Job: turn the straight pull of a piston rod into the swing of two jaws, equally. Datum: midway between the two rollers with the jaws closed; z along the rod, away from the piston.

1. Rollers of 3 mm diameter start at x = ±4.3. They circle pivots at x = ±8, z = 4.2 through 90 degrees, rising on the inboard side.
2. The rod pulls with 35 N net to close. Each jaw then needs 75 N mm, after about 10 N mm of friction.
3. The rod's fork is 2.06 mm wide in a 5 mm head. Its floor is at z = −6.13, and a 2 mm pin crosses it at z = −4.35.
4. The jaws' forks leave 2.4 mm of thickness.
5. A cover passes 2.7 mm above the datum when the rod is fully up.
6. One roller may be pulled with 53 N, 300 N or more until the housing stops a forced open jaw, or press toward the rod with 170 N. The piston's stops hold a forced jaw at 8 degrees past open; the housing would meet it only at 15.
7. Needed: 5,000 a year.

Level slots would give a lever of 3.7 mm, and 35 × 3.7 / 2 = 65 N mm is too little. Slots that rise outward at 22.5° give 3.7 + 4.2 × tan 22.5° = 5.44 mm, or 95 N mm before friction.

The rollers come within 2.4 mm of the middle, so the slots' round ends are centred at 2.3 mm. That leaves a web 1.54 mm wide between them, the weakest section. With 53 N on one roller it sees about 300 MPa. The arm below the slot sees about 170 × 2.7 / (2 × 1.9² / 6) = 380 MPa under 170 N. Both suit 42CrMo4 hardened to 52 HRC. Even 300 N would overload the web: 300 / 53 × 300 = 1,700 MPa, where this steel yields near 1,500. With the piston's stops catching a forced jaw at 8° past open and the housing only at 15°, the web bends first. So the jaw's designer is asked to build up the jaws' backs by 0.3 to 0.5 mm where they meet the housing, so that they meet it at 4° past open. Without that, the guide fails this load. With it, the guide rises only 0.17 mm too far, against the piston's rubber buffer and short of its firm stop at 0.25 mm. The buffer is 1 mm thick, is pressed over 24 mm² and has a stiffness of about 40 MPa, so it pulls back with 40 × 0.17 × 24 = 163 N. If the closing air adds its 53 N, the web sees 216 / 53 × 300 = 1,220 MPa, and holds. Rubber is stiffer under a blow, so that the web survives one is still to be tested.

The plate is 2 mm thick and moulded lying flat. After hardening, the foot and the slot flanks are ground from the pin hole, since they set how evenly the jaws move. The slots' ends are moulded to full size, so the wheel runs out there. The top edge stops at 2.3 mm, clear of the cover.

The model, in CadQuery:

```python
"""Slotted guide. Lies flat in XY, about the middle between the two rollers: the slots open to both sides, the foot points to -y.

stock is what is left on the foot, in the pin hole and on the slots' flanks, but not in their round ends, where the wheel runs out. At 0, as here, the guide is finished."""

import math
import cadquery as cq

EDGE = 0.2
PIVOT_X = 8
HEEL_X = 3.7
DRIVE_PIN_D = 2
SLOT_ANGLE, SLOT_W, SLOT_END = 22.5, 3.06, 2.3
GUIDE_T, GUIDE_W, GUIDE_TOP_W, GUIDE_TOP, GUIDE_ARM, GUIDE_R, GUIDE_WAIST_R = 2, 11.4, 9.2, 2.3, 1.8, 0.25, 1
FOOT_W, FOOT_DEPTH, GUIDE_PIN_DEPTH = 5, 6.15, 4.35
DRIVE_X = PIVOT_X - HEEL_X


def tan(degrees):
    return math.tan(math.radians(degrees))


def along(x, off):
    """The point at x on a line along the slot, off from its middle."""
    return x, (x - DRIVE_X) * slope + off * math.hypot(1, slope)


def in_slot(u, v):
    """The point u along and v across the slot, from the middle of its round end."""
    a = math.radians(SLOT_ANGLE)
    return end[0] + u * math.cos(a) - v * math.sin(a), end[1] + u * math.sin(a) + v * math.cos(a)


stock = 0

slope, tip, top, flank = tan(SLOT_ANGLE), GUIDE_W / 2, GUIDE_TOP_W / 2, SLOT_W / 2 - stock
end, foot, under = along(SLOT_END, 0), -FOOT_DEPTH - stock, -SLOT_W / 2 - GUIDE_ARM
waist = along(FOOT_W / 2, under)
run_out = math.sqrt((SLOT_W / 2) ** 2 - flank**2)

guide = (
    cq.Workplane("XY")
    .moveTo(0, foot)
    .lineTo(FOOT_W / 2, foot)
    .lineTo(*waist)
    .lineTo(*along(tip, under))
    .lineTo(*along(tip, -flank))
    .lineTo(*in_slot(run_out, -flank))
    .threePointArc(in_slot(-SLOT_W / 2, 0), in_slot(run_out, flank))
    .lineTo(*along(top, flank))
    .lineTo(top, GUIDE_TOP)
    .lineTo(0, GUIDE_TOP)
    .close()
    .extrude(GUIDE_T)
    .mirror("YZ", union=True)
)
guide = (
    guide.edges("|Z")
    .filter(lambda e: abs(e.Center().x) > top - EDGE or e.Center().y < EDGE - FOOT_DEPTH)
    .fillet(GUIDE_R)
)
guide = guide.edges("|Z").filter(lambda e: abs(e.Center().y - waist[1]) < 0.01).fillet(GUIDE_WAIST_R)

# the pin hole, with a lead-in at both mouths
guide = guide.faces(">Z").workplane(origin=(0, -GUIDE_PIN_DEPTH, GUIDE_T)).hole(DRIVE_PIN_D - 2 * stock)
guide = guide.edges("%CIRCLE").filter(lambda e: abs(e.Center().x) < EDGE).chamfer(EDGE + 2 * stock)

result = guide
```
